This is the pivot of one gripper jaw, for a robot that unloads die-casting machines. It spans two steel side plates, 82 mm apart inside, and an M10 screw through each plate reaches 15.5 mm past its inner face. The jaw, 32 mm wide with a 16 mm bore, swings through 17° in the middle of the span, between loose spacers of 16.1 mm bore. At full grip the jaw presses on it with about 5 kN, once every casting, day and night, with release agent and little grease. If one jaw meets the casting alone, it is 10 kN. Foundry fitters should be able to take it out without a press. Two per gripper, so 800 a year.

The plates have only screw holes here, so the pin stands between them and the screws pull the plates against its ends. That makes its length the spacer between them here: 82 mm. Each end has an M10 thread 18 mm deep. The pin cannot pass the plates' screw holes, so a fitter undoes the screws, unscrews the rod that drives the jaws and draws it out forward with them; the pin then slides out of its jaw by hand.

The diameter is 15.88 mm, which gives the jaw 0.12 mm of play to swing with dirt about. With 10 kN spread over the jaw's width, the middle bends with 10,000 × (82 / 4 - 32 / 8) = 165 N m, or 420 MPa. C45 stands that once hardened. I harden it to 45 HRC, which it also needs against wear, as it runs with poor lubrication, and grind it afterwards.

The model, in CadQuery:

```python
"""Jaw pin."""

import cadquery as cq

PLAY = 0.06  # off the diameter of a spigot or a running shaft
PITCH = {10: 1.5}
TAP_DRILL = {10: 8.5}


def tapped(size, thread):
    """A tapped hole that goes up from the origin."""
    r, wide = TAP_DRILL[size] / 2, size / 2
    depth = thread + 2 * PITCH[size]
    line = [(0, 0), (wide, 0), (wide, thread), (r, thread), (r, depth), (0, depth + 0.6 * r)]
    return cq.Workplane("XZ").polyline(line).close().revolve(360, (0, 0), (0, 1))


PLATE_GAP = 41
PIVOT_D = 16
LEAD = 0.5

hole = tapped(10, 18).translate((0, 0, -PLATE_GAP))

result = (
    cq.Workplane("XY")
    .circle(PIVOT_D / 2 - PLAY)
    .extrude(PLATE_GAP, both=True)
    .faces("<Z or >Z")
    .edges()
    .chamfer(LEAD)
    .cut(hole)
    .cut(hole.mirror("XY"))
)
```
